This is the surface that a tile rests on where it overhangs a tile cutter. It floats on four spring mounts on a folding support and must lie level with the cutter's bed.

The mounts form a rectangle, 110 mm outward by 53 mm along the machine, centred on the support's width. The inner pair is 71.5 mm from the support's pivot bolt, which has a washer 24 mm across that must stay clear. At each mount an M8 countersunk screw (ISO 10642, head 17.9 mm) comes from above and pulls the part onto a 15 mm sleeve. Tiles slide across the top, so no head may stand proud. The support is 91 mm wide and ends 231 mm from the pivot. Expect 100 N at the outer end, grit and damp. The whole cutter is carried by hand, so grams count. 8,000 a year.

The screw heads decide the thickness. To sink a 17.9 mm head by 0.3 mm the countersink opens to 18.5 mm, and down to the 9 mm hole its cone is 4.75 mm deep. In 4 mm plate it would break through; 6 mm leaves a land of 1.25 mm over the sleeve.

At 6 mm the metal should be light. In aluminium 5052-H32 the plate weighs about 0.3 kg, in steel 0.9 kg. The alloy also stands damp well, and a coat covers it.

The plate is 209 x 91 mm, the support's full width. Its inner edge is 22 mm from the pivot, 10 mm clear of the washer. The corners have a 4 mm radius. It is laser cut and countersunk, with no bends or welds.

CAD program (CadQuery, mm):

```python
"""Arm plate, for the folding support. x runs outward; the origin is in the middle of the underside, 126.5 mm outward of the pivot bolt."""

import cadquery as cq

PLATE_T = 6
PLATE_W = 91
PLATE_R = 4
MOUNT_ROWS = 53
BED_SCREW_HEAD, BED_SCREW_SUNK = 17.9, 0.3  # ISO 10642 M8; the tile slides over it
ARM_PAD_L = 209
ARM_PITCH = 110

result = (
    cq.Workplane("XY")
    .box(ARM_PAD_L, PLATE_W, PLATE_T, centered=(True, True, False))
    .edges("|Z")
    .fillet(PLATE_R)
    .faces(">Z")
    .workplane(origin=(0, 0, PLATE_T))
    .rarray(ARM_PITCH, MOUNT_ROWS, 2, 2)
    .cskHole(9, BED_SCREW_HEAD + 2 * BED_SCREW_SUNK, 90)
)
```
